A benchtop gas analyzer needs a removable cover that lies flush in each side of its steel cabinet. Measured from the middle of the opening and up from the bench, the posts stand 393.9 mm apart, a rail's underside is at 697.8, and a steel base between heights 22 and 62 lies 1.5 mm behind the posts' outer face, with M4 nuts at (±168, 50). Three lugs tapped M5, their faces 10.5 mm behind the posts' outer face, stand at (0, 677.8) and (±177, 369); each takes a bought flush fastener with a body 58 x 16 x 9 mm, an 11 mm screw head and two M3 screws 48 mm apart, lying along the nearest edge, and with hand loads only, 300 covers are needed a year.

Flush fitting settles the gauge. The lugs lie 10.5 mm deep and the fastener takes 9, so 1.52 mm of sheet brings its body onto the lug. The same thickness fills the step at the base. I use DC01 steel, laser-cut, folded and powder coated.

The top and both sides are folded back 10 mm to stiffen the sheet, and the folds pass 0.5 mm in front of the lugs. The side folds stop at height 66, just above the base. Below that a flat skirt runs down to 23 and lies on the base, with small notches to relieve the bends. A gap of 1.5 mm at the top and both sides leaves room for coating and weld distortion. The holes are 11.6 mm for the screw heads, 3.4 mm for the M3 screws and 4.5 mm for the two M4 screws.

The model, in CadQuery:

```python
"""Side panel."""

import math

import cadquery as cq

X, Y, Z = cq.Vector(1, 0, 0), cq.Vector(0, 1, 0), cq.Vector(0, 0, 1)
SKIN = 1.52
TUBE_A = 22.225
TUBE_B = 15.875
CLEAR = {3: 3.4, 4: 4.5, 8: 9}
CAB_D = 432
CAB_H = 720
FOOT_H = 22
BASE_TOP = 62
GAP, PANEL_EDGE = 1.5, 10
LATCH_IN = 20
LATCH_SPAN = 48
LATCH_D = 11
RAIL_Z = CAB_H - TUBE_A
SIDE_L = CAB_D - TUBE_A - TUBE_B
SIDE_LATCH_Z, SIDE_SCREW_Y, SIDE_SCREW_Z = 369, 168, 50


def flange(middle, length, out, height, t, ears=0):
    """A right-angled bend of inside radius t on an edge of a sheet's outer face, given by its middle and length, and its leg, which ears lengthen at both ends."""
    plane = cq.Plane(origin=middle, xDir=out, normal=out.cross(-Z))
    c = math.sqrt(0.5)
    bend = (
        cq.Workplane(plane)
        .threePointArc((2 * t * c, 2 * t * (1 - c)), (2 * t, 2 * t))
        .lineTo(t, 2 * t)
        .threePointArc((t * c, t * (2 - c)), (0, t))
        .close()
        .extrude(length / 2, both=True)
    )
    leg = (
        cq.Workplane(plane)
        .center(1.5 * t, (height + 2 * t) / 2)
        .rect(t, height - 2 * t)
        .extrude(length / 2 + ears, both=True)
    )
    return bend.union(leg)


half, top, low = SIDE_L / 2 - GAP, RAIL_Z - GAP - 2 * SKIN, BASE_TOP + 4
flat = half - 2 * SKIN
bottom = FOOT_H + 1

sheet = cq.Workplane("XY", origin=(0, bottom, -SKIN))
panel = sheet.box(2 * flat, top - bottom, SKIN, centered=(True, False, False))
# the skirt, which lies on the base
panel = panel.union(sheet.box(2 * half, low - 2 - bottom, SKIN, centered=(True, False, False)))

# bend relief
panel = panel.cut(
    cq.Workplane("XY")
    .pushPoints([(s * (flat - 0.5), low - 1) for s in (-1, 1)])
    .rect(1, 2)
    .extrude(-SKIN)
)

panel = panel.union(flange((0, top, 0), 2 * flat, Y, PANEL_EDGE, SKIN, ears=SKIN - 0.2))
for s in (-1, 1):
    panel = panel.union(flange((s * flat, (low + top) / 2, 0), top - low, X * s, PANEL_EDGE, SKIN))

top_latch = (0, RAIL_Z - LATCH_IN)
side_latches = [(s * (SIDE_L / 2 - LATCH_IN), SIDE_LATCH_Z) for s in (-1, 1)]
latch_screws = [(top_latch[0] + d * LATCH_SPAN / 2, top_latch[1]) for d in (-1, 1)]
latch_screws += [(x, y + d * LATCH_SPAN / 2) for x, y in side_latches for d in (-1, 1)]

for d, points in (
    (LATCH_D + 0.6, [top_latch] + side_latches),
    (CLEAR[3], latch_screws),
    (CLEAR[4], [(s * SIDE_SCREW_Y, SIDE_SCREW_Z) for s in (-1, 1)]),
):
    panel = panel.cut(cq.Workplane("XY").pushPoints(points).circle(d / 2).extrude(-SKIN))

result = panel
```
